- Stiffens the upper edge of a hand exoskeleton's palm, ties it to the post mount, and carries the fixed teeth that the next section rolls on.
- Datum: knuckle pivot, z = 0 on the palm plate's edge, wrist toward +x, hand toward −y.
- Palm plate: y −10 to 21, up to x = 69; M4 nut under (21, 0); 3 mm dowel, 5 mm proud, at (60, 5).
- Post mount: x 69 to 107, y −10 to 26; M6 screws in 8 mm sleeves at x = 78 and 98, y = 8. Sleeve tops at z = 19.6, under 12 mm washers.
- Pivot bush: 10 mm outside, flange seated at z = 19.
- Side link: 20 mm wide with round ends, sweeps above z = 20.5 from the pivot toward −x, through 32°.
- Mating teeth: module 2, 15 to the circle, 25° flanks, axis at x = −30; with the hand straight, one tooth points at the knuckle pivot.
- Load: 322 N on a tooth.
- 10 a year, indoors.

One printed PETG piece can be beam and gear together, so the teeth need no joint of their own. The beam runs 107 mm from the pivot to the far end of the mount and is 28 mm high.

At the pivot the height drops to 19 mm, so that the bush's flange and the side link pass over it. Full height starts 11 mm from the axis, 1 mm outside the link's round end.

A 32° swing uses 32/24 = 1.3 tooth pitches; I give it four teeth. They are 19 mm wide with 1 mm root radii for the 322 N, and a ramp from the shoulder backs the foremost one. Behind the teeth the end is round about the pivot, so no two faces shut there.

Ahead of the teeth, on the hand's side, the rails alone leave the mesh open: a mouth about 16 mm wide between them shuts to nothing as the motor bends the joint, and can crush a fingertip. So I ask the side link's designer for a guard that fills the mouth: with the hand straight, from y = −9 to −17, from z = 0.5 up to the link, its two flanks hollowed to 17.5 mm radius about the two pivots, which clears the tooth tips by 0.5 mm. The link ends at y = −10, where the guard is only 1.3 mm wide, so a lip as thick as the link must carry it. The lip tapers, from x = 0 to −30 at the link's edge to x = −11 to −19 at y = −17. A square lip as wide as the guard would close on the full-height beam from 15 to 8 mm, and pinch a finger there; beside the tapered one, lip and beam still stand 115° apart at 32°, and push the finger out. The rail has room for both as it is: at 32° the lip clears the full-height beam by 5.7 mm. Until the link has its guard, the motor mustn't drive the joint.

The bush seat and the sleeve and dowel holes are reamed, since they set the gear's centre. The M6 washers bear on the sleeves, which keeps the preload off the plastic. The M4 head is sunk to a seat at 22 mm.

The model, in build123d:

```python
"""Upper palm rail."""

import math
from build123d import *

LINK_PITCH = 30
FRONT, BACK, PALM_BACK, MOUNT_BACK = -10, 12, 21, 26
RAIL_H = 28
SECTOR_H = 19
SHOULDER = 11
RAIL_BLEND = 2
PALM_L = 69
MOUNT_W = 38
BUSH_D = 10
RAIL_MODULE, RAIL_PRESSURE, RAIL_ROOT, PRINT_BACKLASH = 2, 25, 1, 0.15
RAIL_TEETH = LINK_PITCH // RAIL_MODULE
PALM_SCREW = 21
MOUNT_SCREWS = (78, 98)
MOUNT_SCREW_Y = 8
RAIL_SEAT = 22
MOUNT_SEAT = 19.6
SLEEVE_D = 8
MOUNT_WASHER = 12
DOWEL_D, DOWEL_L, RAIL_DOWEL = 3, 10, (60, 5)
SCREW = {3: (5.5, 2.5, 0.5, 3.4), 4: (7, 3, 0.7, 4.5), 5: (8.5, 4, 0.8, 5.5), 6: (10, 5, 1, 6.6)}


def polar(radius, angle, centre=(0, 0)):
    return centre[0] + radius * math.cos(math.radians(angle)), centre[1] + radius * math.sin(math.radians(angle))


def rod(d, start, way, length):
    return Solid.make_cylinder(d / 2, length, Plane(start, z_dir=way))


def lead_in(d, start, way, size=0.4):
    return Solid.make_cone(d / 2 + size, d / 2, size, Plane(start, z_dir=way))


def outline(*points):
    """A face through the points, looking up whichever way round they run."""
    area = sum(a[0] * b[1] - a[1] * b[0] for a, b in zip(points, points[1:] + points[:1]))
    return Face(Wire.make_polygon(points if area > 0 else points[::-1]))


def gear(module, count, backlash, first=0, teeth=None, pressure=20):
    """Involute teeth, parallel inside the base circle: the whole wheel, or a sector of some teeth from the one at the angle first."""
    pitch = module * count / 2
    base, root, tip, step = pitch * math.cos(math.radians(pressure)), pitch - 1.25 * module, pitch + module, 360 / count
    involute = lambda r: math.tan(math.acos(base / r)) - math.acos(base / r)
    half = lambda r: math.degrees((math.pi * module / 2 - backlash) / (2 * pitch) + involute(pitch) - involute(max(r, base))) * max(1, base / r)
    low = max(base, root)
    flank = (low, low + 0.4 * (tip - low), tip)
    with BuildSketch() as sketch:
        with BuildLine():
            for k in range(teeth or count):
                a = first + k * step
                for side in (-1, 1):
                    if low > root:
                        Line(polar(root, a + side * half(root)), polar(low, a + side * half(low)))
                    ThreePointArc(*[polar(r, a + side * half(r)) for r in flank])
                ThreePointArc(polar(tip, a - half(tip)), polar(tip, a), polar(tip, a + half(tip)))
                if k + 1 != teeth:
                    ThreePointArc(polar(root, a + half(root)), polar(root, a + step / 2), polar(root, a + step - half(root)))
            if teeth:
                Polyline(polar(root, a + half(root)), (0, 0), polar(root, first - half(root)))
        make_face()
    return sketch.sketch


def rail_sector(first, teeth):
    """A rail's left end: teeth about the pivot with round roots, the foremost backed by a ramp from the shoulder.
    Behind them it is round about the pivot, so that no two faces shut there as the hand opens."""
    last, pitch = 180 + first + (teeth - 1) * 360 / RAIL_TEETH, LINK_PITCH / 2
    root = pitch - 1.25 * RAIL_MODULE
    rear = (-math.sqrt(root ** 2 - BACK ** 2), BACK)
    with BuildSketch() as sketch:
        with BuildLine():
            Polyline(polar(root, 180 + first), (0, 0), rear)
            RadiusArc(rear, polar(root, 180 + first), -root)
        make_face()
        add(gear(RAIL_MODULE, RAIL_TEETH, PRINT_BACKLASH, 180 + first, teeth, RAIL_PRESSURE))
        fillet([v for v in sketch.vertices() if abs(math.hypot(v.X, v.Y) - root) < 0.01 and 168 + first < math.degrees(math.atan2(v.Y, v.X)) % 360 < last], RAIL_ROOT)
        add(outline((SHOULDER, FRONT), polar(pitch + RAIL_MODULE - 0.1, last), polar(root - 3, last - 20), rear, (SHOULDER, BACK)))
    return sketch.sketch


def rail_holes(pivots, screws):
    """Seats of 10 H7 for the bushes, and counterbored holes for screws given as (x, y, size, height of the seat)."""
    cuts = []
    for x in pivots:
        cuts += [rod(BUSH_D, (x, 0, 0), (0, 0, 1), SECTOR_H), lead_in(BUSH_D, (x, 0, SECTOR_H), (0, 0, -1))]
    for x, y, d, seat in screws:
        cuts += [rod(SCREW[d][3], (x, y, 0), (0, 0, 1), seat), rod(SCREW[d][0] + 0.6, (x, y, seat), (0, 0, 1), RAIL_H)]
    return cuts


def blend_edges(part, z):
    """Rounds the long straight edges along x at the height z."""
    return fillet([e for e in part.edges().filter_by(Axis.X) if abs(e.center().Z - z) < 0.01], RAIL_BLEND)


end = PALM_L + MOUNT_W
with BuildPart() as part:
    with BuildSketch():
        add(outline((SHOULDER, FRONT), (end, FRONT), (end, MOUNT_BACK), (PALM_L, MOUNT_BACK), (PALM_L, PALM_BACK), (8, PALM_BACK), (0, BACK), (0, 0), (SHOULDER, 0)))
        Circle(SHOULDER, mode=Mode.SUBTRACT)
    extrude(amount=RAIL_H)
    blend_edges(part, RAIL_H)
    extrude(rail_sector(-12, 4), SECTOR_H)
    add(rail_holes([0], [(PALM_SCREW, 0, 4, RAIL_SEAT)]), mode=Mode.SUBTRACT)
    for x in MOUNT_SCREWS:
        seat = (x, MOUNT_SCREW_Y, MOUNT_SEAT)
        add([rod(SLEEVE_D, seat, (0, 0, -1), MOUNT_SEAT), lead_in(SLEEVE_D, seat, (0, 0, -1), 0.3), rod(MOUNT_WASHER + 0.6, seat, (0, 0, 1), RAIL_H)], mode=Mode.SUBTRACT)
    add([rod(DOWEL_D + 0.02, (*RAIL_DOWEL, 0), (0, 0, 1), DOWEL_L - 3), lead_in(DOWEL_D + 0.02, (*RAIL_DOWEL, 0), (0, 0, 1))], mode=Mode.SUBTRACT)

result = part.part
```
